Needed: a lid for the moving head of a vial sampler. It closes the top, holds the upper edges of two sheet covers and anchors the cable loom.

Datum: the arm's top face, z = 0; the clamp's axis, x = y = 0; y toward the column. The arm is 10 mm wide, centred on x = 0, with M4 threads at y = 62 and 90. A motor under the lid reaches z = -0.9.

Inside, the covers form a nose of 29.8 mm radius round the axis. Along the arm they run at x = -17.1 and 48.8, and the corner near x = 48.8, y = -29.8 has a 28.8 mm radius. They end at z = 7. Their M3 screws enter at z = 3: at y = 44 and 83 on the narrow side, at y = 14 and 83 on the wide one. The column's face is at y = 104.

The loom's gland, M16 x 1.5 with 8 mm of thread, stands at x = 35, y = 0 and may be tugged by hand. 200 a year.

A thin folded lid would need press nuts for the covers and a backing nut for the gland. Six millimetres of aluminium plate hold all the threads directly, so the lid is one laser-cut outline, finished in a drilling jig and anodised.

The plate lies on the arm, so its underside is flat at z = 0 and clears the motor by 0.9 mm. Its top is at z = 6, 1 mm below the covers' rim. The four M3 threads enter the edges at mid-thickness.

The outline follows the covers: a nose of 29.6 mm radius, 0.2 mm free, and straight flanks that touch them where the screws pull. It thereby keeps the thin sheet in shape. It stops at y = 102, 2 mm before the column.

The gland screws into an M16 x 1.5 thread with four full turns, and the plate takes any tug on the loom. Two countersunk M4 screws fasten the lid to the arm from above. With these and the covers' upper screws out, it lifts off.

CAD program (CadQuery, mm):

```python
"""Head lid. Heights count from the head's mouth, 128 mm below the arm's top face; x and y are the brief's."""

import math
import cadquery as cq

HEAD_R = 31
HEAD_T = 1.2
HEAD_REAR_X, HEAD_REAR_R = 50, 30
FRONT_WRAP, FRONT_FLAT, FRONT_FOLD = 138, 2, 3  # the front cover's arc, and the flat and the radius that lead to the arm
ARM_END_Y = 102
LID_H, LID_T = 128, 6
LID_SCREWS = (62, 90)
LID_MID = LID_H + LID_T / 2
FRONT_COVER_SCREWS = (44, 83)
REAR_COVER_SCREWS = (14, 83)
GLAND_AT = (35, 0)
PITCH = {3: 0.5}
CLEAR = {4: 4.5}


def slope(degrees):
    return math.tan(math.radians(degrees))


def tapped(point, way, m, depth):
    """Blind threads, drilled three pitches deeper than they are tapped."""
    r, drill_r = m / 2, (m - PITCH[m]) / 2
    drilled = depth + 3 * PITCH[m]
    profile = [(0, 0), (0, r), (depth, r), (depth, drill_r), (drilled, drill_r), (drilled + drill_r * slope(31), 0)]
    return (
        cq.Workplane("XY", origin=point)
        .polyline([(way * x, y) for x, y in profile])
        .close()
        .revolve(360, (0, 0), (1, 0))
    )


def arm_sides():
    """The insides of the covers along the arm."""
    heading = math.radians(180 - FRONT_WRAP)
    middle = (
        -(HEAD_R - HEAD_T / 2) * math.sin(heading)
        + FRONT_FLAT * math.cos(heading)
        + (FRONT_FOLD + HEAD_T / 2) * (1 - math.sin(heading))
    )
    return middle + HEAD_T / 2, HEAD_REAR_X - HEAD_T


(front, rear), nose, tail = arm_sides(), HEAD_R - HEAD_T - 0.2, HEAD_REAR_R - HEAD_T
corner_y = math.sqrt(nose**2 - front**2)  # where the arm's front side meets the nose

lid = (
    cq.Workplane("XY", origin=(0, 0, LID_H))
    .moveTo(0, -nose)
    .lineTo(rear - tail, -nose)
    .tangentArcPoint((rear, tail - nose), relative=False)
    .lineTo(rear, ARM_END_Y)
    .lineTo(front, ARM_END_Y)
    .lineTo(front, corner_y)
    .threePointArc((-nose, 0), (0, -nose))
    .close()
    .extrude(LID_T)
    .edges("|Z")
    .edges(cq.selectors.NearestToPointSelector((front, corner_y, LID_MID)))
    .fillet(6)
)

lid = lid.faces(">Z").workplane(origin=(0, 0, 0)).pushPoints([GLAND_AT]).hole(16)  # M16 x 1.5

# For ISO 10642 heads.
lid = (
    lid.faces(">Z")
    .workplane(origin=(0, 0, 0))
    .pushPoints([(0, y) for y in LID_SCREWS])
    .cskHole(CLEAR[4], 2 * 1.12 * 4, 90)
)

for screws, x, way in ((FRONT_COVER_SCREWS, front, 1), (REAR_COVER_SCREWS, rear, -1)):
    for y in screws:
        lid = lid.cut(tapped((x, y, LID_MID), way, 3, 6))

result = lid
```
